Your part pulls a glass syringe's plunger down. The plunger is a 0.73 mm rod with a button below, 8 across. The button lies in a pocket of the moving arm, its top level with the arm's top face.

x from the arm's mid-plane, y from the case's rear, z from the arm's top face:
- Plunger axis at (0, 415.5). It must be free to settle up to 1.5 off, any way.
- The arm is 13 wide and ends at y 424. Its pocket begins at y 409.3. Two M3 threads are at (±3.3, 405.2).
- A fixed plate's front face is at y 401.5; the arm travels 60 along it.
- The barrel's end comes down to z 8.
- Syringe and plunger are already in place; reach is from the -x side.

The pull is up to 30 N in use. A jammed plunger can bring 150 N. 250 a year.

A flat plate over the pocket does it: the button bears on its underside, and the rod stands in a slot. The slot is 4.4 wide, which gives the rod 1.8 each way and still leaves the 8 mm button plenty to bear on. It is open at the +x end, so the plate slides in from the -x side past a plunger that is already fitted.

The plate is 16 × 22.1 and stays 0.4 clear of the fixed plate. It overhangs from its screws. At 30 N the moment is 30 × 10.3 = 309 N mm. Across the two 3.4 holes, 9.2 of width and 2.5 of thickness remain, so the stress is 309 / 9.58 = 32 MPa, comfortable for stainless 304.

The jam sets the thickness. At 150 N, 1.52 sheet like the fixed plate's would yield: 1545 / 3.54 = 436 MPa, about twice what 304 stands, so one jam would leave the plate bent. The 2.5 mm sheet sees 1545 / 9.58 = 161 MPa, or 185 MPa with the plunger settled 1.5 further out, and holds. The heads of the M3 cap screws end at z 5.5, still 2.5 under the barrel. It is a flat laser-cut plate, a cheap spare with two screws. Tumbling takes off the burrs beside the rod.

CAD program (build123d, mm):

```python
"""Plunger keeper. Draws the plunger down by its button; the rod stands free in the slot.
Here z counts from the table under the case: the arm's top face, the brief's z 0, is at 204."""

from build123d import *

T_FRAME = 1.52
T_KEEPER = 2.5  # a jammed plunger would bend the frame's sheet
BRIDGE_Y = 400
BRIDGE_FACE = BRIDGE_Y + T_FRAME
PLUNGER_Z = (195, 204, 227)
PLUNGER_FLOAT = 2.2
KEEPER_SCREWS = [(-3.3, 405.2), (3.3, 405.2)]
SELECTOR_DEEP = 28
SYRINGE_Y = BRIDGE_FACE + SELECTOR_DEEP / 2
CLEAR = {3: 3.4, 4: 4.5}
X, Y, Z = Vector(1, 0, 0), Vector(0, 1, 0), Vector(0, 0, 1)
CUT = Mode.SUBTRACT
SKETCH_ON = {"x": (Plane.YZ, 1, X), "y": (Plane.XZ, -1, Y), "z": (Plane.XY, 1, Z)}


def facing(point, way, x=None):
    """A place whose z axis points along way."""
    return Plane(point, x_dir=x, z_dir=way).location


def prism(axis, outline, a0, a1, mode=Mode.ADD):
    """Extrudes an outline of corners (u, v) or (u, v, radius) along x, y or z."""
    plane, sign, way = SKETCH_ON[axis]
    with BuildSketch(plane.offset(sign * a0)) as sketch:
        Polygon(*[c[:2] for c in outline], align=None)
        for u, v, r in (c for c in outline if len(c) > 2 and c[2]):
            fillet(sketch.vertices().sort_by_distance((u, v, 0))[0], r)
    extrude(sketch.sketch, amount=a1 - a0, dir=way, mode=mode)


def block(xs, ys, zs, r=0, axis="z", mode=Mode.ADD):
    """A block between pairs of coordinates, with its edges along axis rounded."""
    (u0, u1), (v0, v1), (a0, a1) = map(sorted, {"x": (ys, zs, xs), "y": (xs, zs, ys), "z": (xs, ys, zs)}[axis])
    prism(axis, [(u0, v0, r), (u1, v0, r), (u1, v1, r), (u0, v1, r)], a0, a1, mode)


def span(size, middle=0):
    return middle - size / 2, middle + size / 2


def pegs(points, way, d, length, mode=Mode.ADD):
    with Locations(*[facing(p, way) for p in points]):
        Cylinder(d / 2, length, align=(Align.CENTER, Align.CENTER, Align.MIN), mode=mode)


def holes(points, way, d, depth):
    pegs(points, way, d, depth, CUT)


def on_z(z, points):
    return [(u, v, z) for u, v in points]


with BuildPart() as keeper:
    zs = (PLUNGER_Z[1], PLUNGER_Z[1] + T_KEEPER)
    block(span(16), (BRIDGE_FACE + 0.4, SYRINGE_Y + 8.5), zs, 1)
    block((-PLUNGER_FLOAT, 16), span(2 * PLUNGER_FLOAT, SYRINGE_Y), zs, 2.1, mode=CUT)
    holes(on_z(zs[0], KEEPER_SCREWS), Z, CLEAR[3], T_KEEPER)

result = keeper.part
```
